This block closes the side of a survey vehicle's 450 mm round, flooded hull beside a bolted frame joint, and must lift at least 1.25 kg in seawater at depths down to 3,000 m. Measured forward from the joint plate's front face, the next skin block begins at 151 mm; neighbours above and below stand 104 mm from the side's mid-line, and the block lies on two frame bars whose outer faces are 130 mm from the hull's axis. The bars have M6 threads at 13.65 and 133.65 mm, 88 mm each side of the mid-line, and two M10 bolt heads stand 6.4 mm out of the plate, 50 mm each side of the mid-line and 150 mm from the axis. It comes off on deck to reach those bolts; port and starboard take one each, so four are needed a year.

Lift at 30 MPa calls for syntactic foam. About 2.6 litres at 0.42 kg/l lift 1.6 kg. Four a year don't pay for a mould, so the block is milled, inside and then outside, and painted.

It is 149.5 mm long and 207 mm wide, which leaves narrow seams for water and air. It is the same on both sides of its mid-line, so one shape serves port and starboard.

The foam shrinks about 0.5% at depth, so a screw must not clamp it hard. Each 10.5 mm hole has room for a 7.9 mm steel sleeve with 1.3 mm of play all round. A 15 mm counterbore sinks the head and its 13 mm rubber-faced washer below the skin and leaves 61 mm of foam under them. The washer stops on the sleeve, which is 62 mm long, so only its rubber presses the foam. Two pockets in the aft end, 40 mm wide and 28 mm long, clear the bolt heads.

The model, in build123d:

```python
"""Hatch flank.

X runs aft from the block's front end, 150 mm forward of the joint plate's front face; Y runs across from the mid-line,
and Z outward from the hull's axis. The stations below are measured aft from the tip of the vehicle's nose.
"""

import math
from build123d import *

HULL_R = 225
NOSE_R = 200  # the nose is part of a sphere, and a longer arc leads to the parallel body
BOW_END = 370
TAPER_START, TAPER_R, TAPER_ANGLE = 1900, 2750, 9
KNUCKLE_R, CONE_ANGLE, TIP_R = 1000, 18.5, 36
SEAM = 0.5  # each side of a joint between blocks: the sea floods through, and the air leaves
PLATE = 6.35
DECK_BEAM = (765, 765 + PLATE)
JOINT = 925  # the bow section unbolts here, at the joint plate's aft face
CORE = 130  # half width of the square over the four stringers
JOINT_BOLTS_Y = (-50, 50)
SILL_Z = 104
HATCH = (DECK_BEAM[1] + SEAM, JOINT - PLATE - SEAM)
HATCH_FLANK = (sum(DECK_BEAM) / 2 + SEAM, HATCH[1])
SCREW_Y = 88  # two rows of screws in each block
HATCH_FLANK_SCREWS = (785, 905)
BLOCK_SEAT, BLOCK_BORE, FLANK_SEAT, FLANK_BORE = 166, 19, 191, 15
FOAM_HOLE = 10.5
RELIEF_L, RELIEF_W, RELIEF_H = 28, 40, 38  # in a block's end, over a bolt's head
POCKET_R = 10
UP = (Align.CENTER, Align.CENTER, Align.MIN)


def sin(degrees):
    return math.sin(math.radians(degrees))


def cos(degrees):
    return math.cos(math.radians(degrees))


def span(pair):
    return pair[1] - pair[0]


def middle(pair):
    return (pair[0] + pair[1]) / 2


BOW_R = ((BOW_END - NOSE_R) ** 2 + HULL_R ** 2 - NOSE_R ** 2) / (2 * (HULL_R - NOSE_R))
NOSE_END = NOSE_R - NOSE_R * (BOW_END - NOSE_R) / (BOW_R - NOSE_R)
TAPER_END = TAPER_START + TAPER_R * sin(TAPER_ANGLE)
KNUCKLE = (TAPER_END - KNUCKLE_R * sin(TAPER_ANGLE), HULL_R - TAPER_R + (TAPER_R - KNUCKLE_R) * cos(TAPER_ANGLE))
CONE_START = (KNUCKLE[0] + KNUCKLE_R * sin(CONE_ANGLE), KNUCKLE[1] + KNUCKLE_R * cos(CONE_ANGLE))
CONE_END = CONE_START[0] + (CONE_START[1] - TIP_R * cos(CONE_ANGLE)) * cos(CONE_ANGLE) / sin(CONE_ANGLE)
TIP_CENTRE = CONE_END - TIP_R * sin(CONE_ANGLE)
HULL_END = TIP_CENTRE + TIP_R
MERIDIAN = [(NOSE_END, (NOSE_R, 0, NOSE_R)), (BOW_END, (BOW_END, HULL_R - BOW_R, BOW_R)), (TAPER_START, None),
            (TAPER_END, (TAPER_START, HULL_R - TAPER_R, TAPER_R)), (CONE_START[0], (*KNUCKLE, KNUCKLE_R)),
            (CONE_END, None), (HULL_END, (TIP_CENTRE, 0, TIP_R))]


def hull_r(x):
    """The hull's radius at station x."""
    arc = next((arc for end, arc in MERIDIAN if x <= end), MERIDIAN[-1][1])
    if arc:
        return arc[1] + math.sqrt(max(arc[2] ** 2 - (x - arc[0]) ** 2, 0))
    return HULL_R if x <= TAPER_START else CONE_START[1] - (x - CONE_START[0]) * sin(CONE_ANGLE) / cos(CONE_ANGLE)


def hull_section(bay):
    """Half the hull's outline over a bay, measured from the bay's front."""
    stations = [bay[0], *(end for end, _ in MERIDIAN if bay[0] + 0.01 < end < bay[1] - 0.01), bay[1]]
    with BuildSketch(mode=Mode.PRIVATE) as section:
        with BuildLine():
            for a, b in zip(stations, stations[1:]):
                points = [(x - bay[0], round(hull_r(x), 9)) for x in (a + (b - a) * k / 8 for k in range(9))]
                if b == BOW_END:
                    Spline(*points)
                elif next(arc for end, arc in MERIDIAN if (a + b) / 2 <= end):
                    ThreePointArc(*points[::4])
                else:
                    Line(*points[::8])
            Line((0, 0), (span(bay), 0))
            for x in bay:
                if hull_r(x) > 0.01:
                    Line((x - bay[0], 0), (x - bay[0], round(hull_r(x), 9)))
        make_face()
    return section.sketch


def bore(x, y, z, d, height):
    """Cuts a flat-bottomed round hole upward from z."""
    with Locations((x, y, z)):
        Cylinder(d / 2, height, align=UP, mode=Mode.SUBTRACT)


def pocket(xs, ys, zs, corner):
    """Cuts a milled pocket with round upright corners."""
    with BuildSketch(Plane.XY.offset(zs[0]), mode=Mode.PRIVATE) as outline:
        with Locations((middle(xs), middle(ys))):
            RectangleRounded(span(xs), span(ys), corner)
    extrude(outline.sketch, span(zs), mode=Mode.SUBTRACT)


def both_rows(stations):
    return [(x, y) for x in stations for y in (-SCREW_Y, SCREW_Y)]


def screw_seats(bay, screws, seat=BLOCK_SEAT, d=BLOCK_BORE, hole=FOAM_HOLE):
    for x, y in screws:
        bore(x - bay[0], y, SILL_Z, hole, HULL_R)
        bore(x - bay[0], y, seat, d, HULL_R)


def end_relief(x, length=RELIEF_L, y=0):
    pocket((x - length, x + length), (y - RELIEF_W / 2, y + RELIEF_W / 2), (CORE, CORE + RELIEF_H), POCKET_R)


def bolt_reliefs(bay, station):
    """Room for bolt heads at one end of a block: two pockets at the bow's joint, or one on the mid-line elsewhere."""
    for y in JOINT_BOLTS_Y if abs(station - JOINT) < RELIEF_L else (0,):
        end_relief(station - bay[0], y=y)


bay = HATCH_FLANK
screws = HATCH_FLANK_SCREWS
relief = HATCH_FLANK[1]

with BuildPart() as block:
    revolve(hull_section(bay), Axis.X)
    with Locations((0, 0, CORE)):
        Box(2 * span(bay) + 2, 2 * (SILL_Z - SEAM), HULL_R, align=UP, mode=Mode.INTERSECT)
    screw_seats(bay, both_rows(screws), FLANK_SEAT, FLANK_BORE)
    bolt_reliefs(bay, relief)

result = block.part
```
